A 48 V motor's stator needs insulation between its enamelled coils and the iron of each slot, at up to 120 °C and with bus surges to 87 V. Measured from the motor's axis, the slot's floor is flat, 14 mm wide and 30.2 mm out; its flanks close at 40 degrees to each other down to 8 mm apart at 22 mm, where tooth shoes turn inward and leave a 2.8 mm mouth for the winding needle. The slot's corners have 0.5 mm radii, the stack is 70 mm long with a plastic plate over each end, and 9,000 slots a year have to be lined.

The liner must cover floor, flanks and the undersides of the shoes, yet take little room from the copper. A laminate of aramid and polyester 0.25 mm thick does that at 87 V and 120 °C. Each blank is cut by laser, which needs no die, and creased warm along four lines.

The creases have a 0.3 mm inside radius. That makes 0.55 mm outside, so the liner clears the slot's 0.5 mm corners and lies flat on the iron. Two lips of 2.4 mm turn in under the shoes, where the first turns would otherwise touch steel. Their ends stay about 3.5 mm apart, so they don't reach into the 2.8 mm mouth and the needle can't catch them.

The liner is exactly as long as the stack, 70 mm. The end plates then trap it and it needs no cuffs or glue.

CAD program (build123d, mm):

```python
"""Slot liner."""

import math
from build123d import *

SLOTS, SHEETS, SHEET_T = 9, 140, 0.5
STACK_L = SHEETS * SHEET_T
TOOTH_W = 7.5
SHOE = 22
SLOT_FLOOR = 30.2
SLOT_PITCH = 360 / SLOTS
LINER_T, LINER_R, LINER_LIP = 0.25, 0.3, 2.4


def polar(r, bearing):
    return r * math.cos(math.radians(bearing)), r * math.sin(math.radians(bearing))


def rotated(point, bearing):
    c, s = polar(1, bearing)
    return point[0] * c - point[1] * s, point[0] * s + point[1] * c


def slot_corners(inset=0):
    """One half of the slot that lies along x: the root of the tooth's shoe, and the corner at the slot's floor."""
    half, side = SLOT_PITCH / 2, TOOTH_W / 2 + inset
    along = (SLOT_FLOOR - inset - side * math.sin(math.radians(half))) / math.cos(math.radians(half))
    return [rotated((u, -side), half) for u in (SHOE + inset, along)]


def liner_line(inset):
    """The liner's face that lies so far from the iron, from one lip to the other."""
    root, floor = slot_corners(inset)
    side = [rotated((SHOE + inset, -TOOTH_W / 2 - LINER_LIP), SLOT_PITCH / 2), root, floor]
    return side + [(x, -y) for x, y in side[::-1]]


with BuildPart() as liner:
    with BuildSketch():
        with BuildLine():
            outside, inside = liner_line(0), liner_line(LINER_T)
            FilletPolyline(*outside, radius=LINER_R + LINER_T)
            FilletPolyline(*inside, radius=LINER_R)
            Line(outside[0], inside[0])
            Line(outside[-1], inside[-1])
        make_face()
    extrude(amount=STACK_L, dir=(0, 0, 1))

result = liner.part
```
